- Carries a servo motor on the side of a robot's frame and closes the oil-filled gear room behind it. 800 a year, for left and right sides.
- Datum: the frame's joint face, a machined vertical ring from a 352 mm bore out to 421 mm diameter.
- The motor's face stands 40 mm outside the datum, on the same axis. It has a 130 mm spigot, four M12 screws on a 200 mm circle and a 170 mm square flange, with an O-ring of 138 mm bore in its face and a shaft seal.
- Reducer screw heads end 4 mm behind the datum, out to 107 mm radius.
- The motor weighs 26 kg, is 260 mm long and gives 80 N m at peak.
- Oil must be filled and drained here without removing the motor.
- It must come off after years in place.

Alignment and tightness matter more than strength here: the motor's weight gives only about 43 N m at the joint face. A sand casting in ductile iron forms the dish and its bosses in one piece, and both sides are then machined.

A 351.98 mm spigot, 6 mm high, centres the part in the frame, and a 130 mm bore centres the motor. An O-ring groove in the joint face lies inside sixteen M10 screws on a 394 mm circle. The inner wall stands 10 mm outside the datum, which leaves 14 mm to the reducer's screw heads.

The M12 motor threads are blind, with over 4 mm of iron left towards the oil. Two M16 × 1.5 oil holes lie 140 mm above and below the axis, so one part fits both sides. Four M10 threads between the screws push the flange off.

The model, in build123d:

```python
"""Motor flange, drawn lying down: the frame's joint face is z = 0, Z points out to the motor, and Y is vertical on the robot."""

import functools
import math
from collections import namedtuple
from build123d import *

DRAFT = 1.2
STOCK = 4
LEAD_IN = 0.8
SNUG = 0.02
PITCH = {3: 0.5, 4: 0.7, 5: 0.8, 6: 1, 8: 1.25, 10: 1.5, 12: 1.75, 16: 2, 20: 2.5, 24: 3}
CLEAR = {3: 3.2, 4: 4.5, 5: 5.5, 6: 6.6, 8: 9, 10: 11, 12: 13.5, 16: 17.5}
DRILL_POINT, PAD_CORNER = 140, 10
GROOVE_WIDE = 4.2
GROOVE_DEEP = 2.3
UP = (0, 0, 1)
DOWN = (0, 0, -1)
LEFT = (0, 1, 0)
RIGHT = (0, -1, 0)


def seat(at, up):
    """The plane through a point with its Z along up."""
    return Plane(origin=at, x_dir=(0, 1, 0) if abs(up[0]) > 1e-6 else (1, 0, 0), z_dir=up)


def on(at, up, lift=0):
    return seat(at, up).location * Pos(0, 0, lift)


def spots(at, up, pattern):
    return [tuple(seat(at, up).from_local_coords(p)) for p in pattern]


def polar(radius, angle):
    return radius * math.cos(math.radians(angle)), radius * math.sin(math.radians(angle))


def circle_of(pcd, count, start=None):
    return [polar(pcd / 2, (180 / count if start is None else start) + 360 * k / count) for k in range(count)]


def grid(dx, dy, nx=2, ny=2, centre=(0, 0)):
    return [(centre[0] + dx * (i - (nx - 1) / 2), centre[1] + dy * (j - (ny - 1) / 2)) for i in range(nx) for j in range(ny)]


Cut = namedtuple("Cut", "kind name places up d depth inner pitch cast", defaults=(0, 0, False))


def faced(name, at, up, d, inner=0, high=STOCK):
    """A round face: what stands up to high above it is taken off. inner: the opening in its middle."""
    return Cut("face", name, [at], up, d, high, inner)


def spigot(name, at, up, d, high, outer):
    """A round spigot that stands high above the face round it."""
    return Cut("spigot", name, [at], up, outer, high, d)


def bored(name, at, up, d, depth, cored=0, pattern=((0, 0),), cast=False):
    """A flat-bottomed bore with a lead-in. cored: the hole that is there before. cast: it is cast with stock on its wall and floor."""
    return Cut("bore", name, spots(at, up, pattern), up, d, depth, cored, cast=cast)


def grooved(name, at, up, ring):
    """The face groove of an O-ring of that bore."""
    return Cut("groove", name, [at], up, ring + 2 * GROOVE_WIDE, GROOVE_DEEP, ring)


def drilled(name, at, up, d, depth, pattern=((0, 0),)):
    return Cut("drill", name, spots(at, up, pattern), up, d, depth)


def tapped(name, at, up, d, depth, pattern=((0, 0),), pitch=None):
    return Cut("tap", name, spots(at, up, pattern), up, d, depth, 0, pitch or PITCH[d])


def point_of(d):
    return d / 2 / math.tan(math.radians(DRILL_POINT / 2))


def core_hole(cut):
    """Diameter and depth of the hole that is drilled for a tap."""
    return round((cut.d - cut.pitch) * 20) / 20, cut.depth + 2 * cut.pitch


def half_section(points):
    """A sketch on the XZ plane through (radius, z) corners, to revolve about Z."""
    return Face(Wire.make_polygon([(r, 0, z) for r, z in points]))


def cutter(cut):
    """What one machined feature takes away, about its own place."""
    if cut.kind == "pad":
        return prism(corners(-cut.d[0] / 2, cut.d[0] / 2, -cut.d[1] / 2, cut.d[1] / 2, PAD_CORNER), 0, cut.depth + 1, plan=True)
    r, inner, deep = cut.d / 2, cut.inner / 2, cut.depth
    if cut.kind == "face":
        points = [(0, 0), (r, 0), (r, deep + 1), (0, deep + 1)]
    elif cut.kind == "spigot":
        points = [(inner, 0), (r, 0), (r, deep + 1), (inner - LEAD_IN - 1, deep + 1), (inner, deep - LEAD_IN)]
    elif cut.kind == "bore":
        points = [(0, -deep), (r, -deep), (r, -LEAD_IN), (r + LEAD_IN, 0), (0, 0)]
    elif cut.kind == "groove":
        points = [(inner, -deep), (r, -deep), (r, 0), (inner, 0)]
    elif cut.kind in ("drill", "ream"):
        points = [(0, -deep - point_of(cut.d)), (r, -deep), (r, 1), (0, 1)]
    else:
        core, hole = core_hole(cut)
        points = [(0, -hole - point_of(core)), (core / 2, -hole), (core / 2, -deep), (r, -deep), (r, 1), (0, 1)]
    return Solid.revolve(half_section(points), 360, Axis.Z)


def machine(cuts):
    """Takes a list of machined features out of the part that is being built."""
    for kinds in (("face", "pad", "spigot"), ("bore", "groove"), ("drill", "ream", "tap")):
        tools = [on(at, cut.up) * cutter(cut) for cut in cuts if cut.kind in kinds for at in cut.places]
        if tools:
            add(tools, mode=Mode.SUBTRACT, clean=False)


def belt(circles, level, inset=0, plan=False):
    """The outline that runs anticlockwise round (u, v, radius) circles; a negative radius is a hollow.
    It lies in the side view at y = level, or in the plan at z = level."""
    circles = [(u, v, r - inset) for u, v, r in circles]

    def point(circle, angle):
        u, v = circle[0] + circle[2] * math.cos(angle), circle[1] + circle[2] * math.sin(angle)
        return (u, v, level) if plan else (u, level, v)

    if len(circles) == 1:
        return Wire([Edge.make_circle(circles[0][2], seat(point((*circles[0][:2], 0), 0), UP if plan else RIGHT))])
    pairs = list(zip(circles, circles[1:] + circles[:1]))
    normals = [math.atan2(b[1] - a[1], b[0] - a[0]) - math.acos((a[2] - b[2]) / math.dist(a[:2], b[:2])) for a, b in pairs]
    edges = []
    for k, (a, b) in enumerate(pairs):
        turn = (normals[k] - normals[k - 1]) % math.tau - (math.tau if a[2] < 0 else 0)
        edges.append(Edge.make_three_point_arc(*(point(a, normals[k - 1] + turn * f) for f in (0, 0.5, 1))))
        edges.append(Edge.make_line(point(a, normals[k]), point(b, normals[k])))
    return Wire(edges)


def corners(u0, u1, v0, v1, r):
    return [(u0 + r, v0 + r, r), (u1 - r, v0 + r, r), (u1 - r, v1 - r, r), (u0 + r, v1 - r, r)]


def slab(circles, lo, hi, widest=0, edge=0, plan=False, draft=DRAFT):
    """A body of that outline from lo to hi, drafted away from its widest level, with its free ends rounded."""
    widest = min(max(widest, lo), hi)
    levels = sorted({lo, widest, hi})
    solid = Solid.make_loft([belt(circles, v, abs(v - widest) * math.tan(math.radians(draft)), plan) for v in levels], ruled=True)
    rims = [e for v in levels if v != widest for e in solid.edges().filter_by_position(Axis.Z if plan else Axis.Y, v - 0.01, v + 0.01)]
    return solid.fillet(edge, rims) if edge else solid


def prism(circles, lo, hi, plan=False):
    return Solid.extrude(Face(belt(circles, lo, plan=plan)), Vector(UP if plan else LEFT) * (hi - lo))


Motor = namedtuple("Motor", "side flange case long spigot pcd screw shaft shaft_long key end_screw stator rotor bearing bearing_wide seal winding_head winding_gap")
MAIN_MOTOR = Motor(166, 18, 215, 260, 130, 200, 12, 30, 56, 8, 10, 156, 104, 62, 16, 42, 10, 2)


def motor_screws(motor):
    return circle_of(motor.pcd, 4)


Reducer = namedtuple("Reducer", "output bore long body gap flange flange_from flange_to case_pcd case_screws case_screw out_pcd out_screws out_screw")
ARM_REDUCER = Reducer(250, 50, 125, 290, 15, 350, 80, 110, 322, 16, 12, 190, 12, 16)
OIL_PLUG = 16
CHEEK_BORE = ARM_REDUCER.flange + 2
MOTOR_FLANGE_D, MOTOR_FLANGE_RIM, MOTOR_FLANGE_HIGH, FLANGE_RING = 420, 16, 40, 360
FLANGE_PATTERN = circle_of(394, 16)
MOTOR_SCREWS = tapped("motor screws", (0, 0, MOTOR_FLANGE_HIGH), UP, 12, 20, motor_screws(MAIN_MOTOR))
JACKING_HOLES = tapped("jacking holes", (0, 0, MOTOR_FLANGE_RIM + 2), UP, 10, MOTOR_FLANGE_RIM + 6, circle_of(394, 4))
FLANGE_OIL_PATTERN = grid(0, 280, 1, 2)
FLANGE_OIL = tapped("oil fill and drain", (0, 0, MOTOR_FLANGE_HIGH), UP, OIL_PLUG, 40, FLANGE_OIL_PATTERN, 1.5)
MOTOR_FLANGE_CUTS = [
    faced("spigot end", (0, 0, -6), DOWN, CHEEK_BORE + 20, 310),
    spigot("spigot and joint face", (0, 0, 0), DOWN, CHEEK_BORE - SNUG, 6, MOTOR_FLANGE_D + 10),
    grooved("O-ring groove", (0, 0, 0), DOWN, FLANGE_RING),
    drilled("screw holes", (0, 0, 0), DOWN, CLEAR[10], MOTOR_FLANGE_RIM + 4, FLANGE_PATTERN),
    faced("motor face", (0, 0, MOTOR_FLANGE_HIGH), UP, 360, MAIN_MOTOR.spigot - 12),
    bored("motor seat", (0, 0, MOTOR_FLANGE_HIGH), UP, MAIN_MOTOR.spigot, 32, MAIN_MOTOR.spigot - 12),
    bored("screw seats", (0, 0, MOTOR_FLANGE_RIM + 2), UP, 19, 2, 0, FLANGE_PATTERN),
    MOTOR_SCREWS, JACKING_HOLES, FLANGE_OIL]


@functools.cache
def motor_flange_skin():
    r, top, bore = MOTOR_FLANGE_D / 2, MOTOR_FLANGE_HIGH + STOCK, MAIN_MOTOR.spigot / 2 - STOCK
    with BuildPart() as skin:
        revolve(half_section([(bore - 2, 11), (bore - 1, 10), (156, 10), (162, -6 - STOCK), (180, -6 - STOCK), (182, -STOCK), (r - 0.5, -STOCK), (r, 11), (r - 0.3, MOTOR_FLANGE_RIM), (r - 2, MOTOR_FLANGE_RIM + 2),
                              (182, MOTOR_FLANGE_RIM + 2), (170, 29), (130, 36), (124, top), (bore, top)]), Axis.Z)
        for x, y, _ in FLANGE_OIL.places:
            add(slab([(x, y, 21)], 20, top, plan=True, draft=8))
    return skin.part


blank = motor_flange_skin()
cuts = MOTOR_FLANGE_CUTS
rooms = ()

with BuildPart() as piece:
    add(blank, clean=False)
    for room in rooms:
        add(room, mode=Mode.SUBTRACT, clean=False)
    machine(cuts)

result = piece.part
```
